Two carriages slide across a machine bed on flat soles. Under each guided edge of the soles lies one of these strips, so that they don't wear the soft bed plate.

- Datum: the carriages' centre line. The sole's edge is at 310 mm.
- A guide bar, 69 mm wide and 1,280 mm long, stands on the strip with its inner face at 310.2 mm. Nine M20 bolts hold it down through the strip into the bed. They are 150 mm apart, in a line 329.7 mm from the datum.
- The strip sets the sole's height, so all must be of one thickness.
- A side push on a carriage presses one end of its sole down with 8 kN on each strip, over about 120 mm of length.
- Greased, with some flux dust. 160 needed a year.

The strip has to lie under the guide bar and also stick out beneath the sole. At 89 mm wide it fills the bar's 69 mm and leaves 20 mm in front, of which the sole covers 19.8. Over 120 mm of length, 8 kN then gives a mean pressure of 3.4 MPa, and about twice that at the sole's end. That is light for a greased steel way.

Dust makes wear the real concern, so I choose C45, which can be hardened. It is sawn from 90 × 10 flat bar, drilled, hardened and ground to 89 × 9 mm. Grinding also gives all the strips one thickness.

Nine 22 mm holes let the guide bar's own bolts clamp the strip, so it needs no screws of its own and no heads lie in the sole's path. The line is 5 mm off the strip's middle, toward the sole.

The model, in FreeCAD:

```python
"""Way strip.

Its length lies along z, and y points up. The origin is the strip's middle, 334.7 mm from the carriages' centre line, which lies toward -x.
"""

import FreeCAD as App
import Part
from FreeCAD import Vector

CLEAR = {3: 3.4, 6: 6.6, 8: 9, 10: 11, 12: 13.5, 16: 17.5, 20: 22, 24: 26}  # ISO 273
GIB, KEEPER, WAY, GIB_PLAY = (69, 49.2, 1280), (99, 24), (89, 9), 0.2  # all ground, as are the soles
GIB_BOLTS = range(-600, 601, 150)
SOLE = (240, 620, GIB[1] - GIB_PLAY)
GIB_Y, KEEPER_OFFSET = SOLE[1] / 2 + GIB_PLAY + GIB[0] / 2, (GIB[0] - KEEPER[0]) / 2
KEEPER_Y = GIB_Y + KEEPER_OFFSET
WAY_Y = GIB_Y + (GIB[0] - WAY[0]) / 2

size = WAY
bolt_line = KEEPER_Y - WAY_Y

part = Part.makeBox(size[0], size[1], GIB[2], Vector(-size[0] / 2, -size[1] / 2, -GIB[2] / 2))
holes = [
    Part.makeCylinder(CLEAR[20] / 2, size[1], Vector(bolt_line, size[1] / 2, z), Vector(0, -1, 0))
    for z in GIB_BOLTS
]

result = part.cut(holes)
Part.show(result)
```
